- Holds a small video receiver beside a support on a drone, with its channel knob in reach.
- Datum: centre of the receiver's top face; y to the nose, z up.
- Receiver: 25 x 19 x 12 mm, 10 g, 1.2 W. The knob is 9 mm across and stands 3 mm above the top at (-6, -3). Leads leave from the underside. It is taped in so that it can be changed.
- Support: a flat pad at z = -3, from x = -11.5 to -0.5, ending at y = -13.5. It has screw pilots for 2.9 mm screws at (-5.5, -19) and (-5.5, -28).
- Nothing else carries the part.
- Shock: about 22 g in a hard landing, so 2 N from the receiver.
- Dew. One per drone, 300 a year.

The receiver hangs off one edge of its support, so the part is a tray with a tab. Powder-printed PA12 is light, and 300 a year doesn't pay for a mould.

The pocket is 25.4 x 19.4 mm and 12 mm deep. The receiver therefore sits flush with the rim and only its knob stands out. A 17 x 13 mm opening in the 3 mm floor lets the leads drop straight out and leaves a ledge of at least 3 mm all round for the tape.

The tab is 11 mm wide and 3 mm thick, filling the height between pad and rim. Two 3.4 mm holes, 9 mm apart, stop the cradle turning on its support. The body is 38 x 27 x 15 mm with 5 mm cut off each corner. Beside the pocket, where the body is thicker, a 4 x 13 mm slot takes out weight.

CAD program (FreeCAD, mm):

```python
"""Receiver cradle. Its origin lies in the middle of its rim; the brief's datum is at x = 2.5 here."""

import FreeCAD as App
import Part
from FreeCAD import Vector

M3_CLEAR = 3.4
CRADLE, CRADLE_AT, CRADLE_TAB_T = (38, 27, 15), (-56, 44), 3
CRADLE_SCREWS = [(-59, 16), (-59, 25)]
VRX = (25, 19, 12)
VRX_SHIFT = 2.5


def hung_box(length, width, height, x=0, y=0):
    """A box centred on x, y with its top at z = 0."""
    return Part.makeBox(length, width, height, Vector(x - length / 2, y - width / 2, -height))


def upright_edges(shape):
    return [e for e in shape.Edges if e.BoundBox.ZLength > 1]


def holes(places, d, depth):
    return [Part.makeCylinder(d / 2, depth + 2, Vector(x, y, -depth - 1)) for x, y in places]


screws = [(x - CRADLE_AT[0], y - CRADLE_AT[1]) for x, y in CRADLE_SCREWS]

cradle = hung_box(*CRADLE)
cradle = cradle.makeChamfer(5, upright_edges(cradle))

tab = hung_box(11, 8 - CRADLE[1] / 2 - screws[0][1], CRADLE_TAB_T,
               screws[0][0], (screws[0][1] - 5 - CRADLE[1] / 2 + 3) / 2)
tab = tab.makeFillet(2, upright_edges(tab))
tab = tab.cut(holes(screws, M3_CLEAR, CRADLE_TAB_T))
cradle = cradle.fuse(tab).removeSplitter()

cradle = cradle.cut(hung_box(VRX[0] + 0.4, VRX[1] + 0.4, VRX[2], VRX_SHIFT))
cradle = cradle.cut(hung_box(VRX[0] - 8, VRX[1] - 6, CRADLE[2], VRX_SHIFT))  # the leads leave below
cradle = cradle.cut(hung_box(4, CRADLE[1] - 14, CRADLE[2], 4.5 - CRADLE[0] / 2))  # lightening

result = cradle.removeSplitter()
Part.show(result)
```
